- Lower half of a folding propeller's hub, bolted on a motor and turning at up to 2,700 rpm.
- Motor top: flat, with four M3 threads on a 23 mm circle and a 15.95 mm pilot, 2 mm high.
- Two blades pivot 32 mm either side of the axis, on steel bushes of 8 mm diameter with a 10 mm head, 1 mm thick. The bushes must stand fast in this part.
- Blade roots: 13 mm radius and 8 mm thick, with a 0.5 mm slip washer above and below. The blades leave them 24 mm wide.
- A separate top plate closes the hub over the roots, held by the same M3 screws.
- Each blade must fold at least 105 degrees either way.
- Per blade at full speed: about 800 N outward, 49 N of lift and 8 N m of bending at the pivot.
- We need 240 a year.

Bending governs this part. Between block and pivot the hub is a tongue, 30 mm wide and 4 mm thick. If it alone took the 8 N m and the lift's 0.9 N m, the stress would be 8,900 / 80 = 110 MPa, repeated in service. The top plate shares the load, but I still choose 7075.

The corner where each tongue meets the block has a 2 mm radius, as the bending is greatest just there. A sharp corner can more than double the stress, to over 220 MPa if the tongue works alone, while 7075 bears only about 160 MPa in long repeated bending. With a radius of half the tongue's thickness, the corner adds some 30% at most: 110 x 1.3 = 143 MPa. The radius ends 3 mm short of the roots and clears the washers too.

It is milled from a block and turned over once. The whole hub is 90 mm long. A central block, 28 mm long, rises 9 mm above the tongues, exactly the height of a blade root with its two washers, so the top plate lies flat. The block ends 5 mm short of the roots and lets the blades fold to about 109 degrees. At the height of a root's underside the corner radius stands out by only 0.7 mm, so that even a square-edged blade would fold to 107 degrees.

From below, a 16 mm bore, 2.3 mm deep, centres the hub on the motor's pilot without touching its top. The bush holes are 7.97 mm for a press fit, with the heads sunk by 1.2 mm so that they clear the motor. Four 3.4 mm holes pass the screws.

The model, in FreeCAD:

```python
"""Hub."""

import math
import FreeCAD as App
import Part
from FreeCAD import Vector

CLEAR = {3: 3.4, 4: 4.5, 5: 5.5}
SHAFT_HEAD_D = 16
SHAFT_HEAD = 4
PRESS = 0.03
HUB_L = 90
HUB_W = 30
HUB_CORNER = 12
HUB_T = 4
HUB_GAP = 9
HUB_BLOCK = 28
HUB_FILLET = 2
HUB_PCD = 23
HUB_BORE = 12
BLADE_PIVOT = 32
BLADE_BUSH_D = 8
BLADE_BUSH_HEAD_D = 10
BLADE_BUSH_SINK = 1.2


def sin(degrees):
    return math.sin(math.radians(degrees))


def cos(degrees):
    return math.cos(math.radians(degrees))


def circle_of(d, count, first=0):
    return [(d / 2 * cos(first + 360 * k / count), d / 2 * sin(first + 360 * k / count)) for k in range(count)]


HUB_SCREWS = circle_of(HUB_PCD, 4, 45)
PIVOTS = [(-BLADE_PIVOT, 0), (BLADE_PIVOT, 0)]
HUB_PILOT = SHAFT_HEAD / 2 + 0.3

hub = Part.makeBox(HUB_L, HUB_W, HUB_T, Vector(-HUB_L / 2, -HUB_W / 2, 0))
hub = hub.makeFillet(HUB_CORNER, [e for e in hub.Edges if e.BoundBox.ZLength > HUB_T / 2])
block = Part.makeBox(HUB_BLOCK, HUB_W, HUB_T + HUB_GAP, Vector(-HUB_BLOCK / 2, -HUB_W / 2, 0))
hub = hub.fuse(block).removeSplitter()

roots = [
    e for e in hub.Edges
    if abs(abs(e.CenterOfMass.x) - HUB_BLOCK / 2) < 0.001 and abs(e.CenterOfMass.z - HUB_T) < 0.001
]
hub = hub.makeFillet(HUB_FILLET, roots)  # where the tongues meet the block, and bend most

hub = hub.cut(Part.makeCylinder(SHAFT_HEAD_D / 2, HUB_PILOT))
hub = hub.cut(Part.makeCylinder(HUB_BORE / 2, HUB_T + HUB_GAP))
for x, y in HUB_SCREWS:
    hub = hub.cut(Part.makeCylinder(CLEAR[3] / 2, HUB_T + HUB_GAP, Vector(x, y, 0)))
for x, y in PIVOTS:  # the bushes are pressed in from below, and stand as studs for washers and blades
    hub = hub.cut(Part.makeCylinder((BLADE_BUSH_D - PRESS) / 2, HUB_T, Vector(x, y, 0)))
    hub = hub.cut(Part.makeCylinder(BLADE_BUSH_HEAD_D / 2 + 0.1, BLADE_BUSH_SINK, Vector(x, y, 0)))

result = hub
Part.show(result)
```
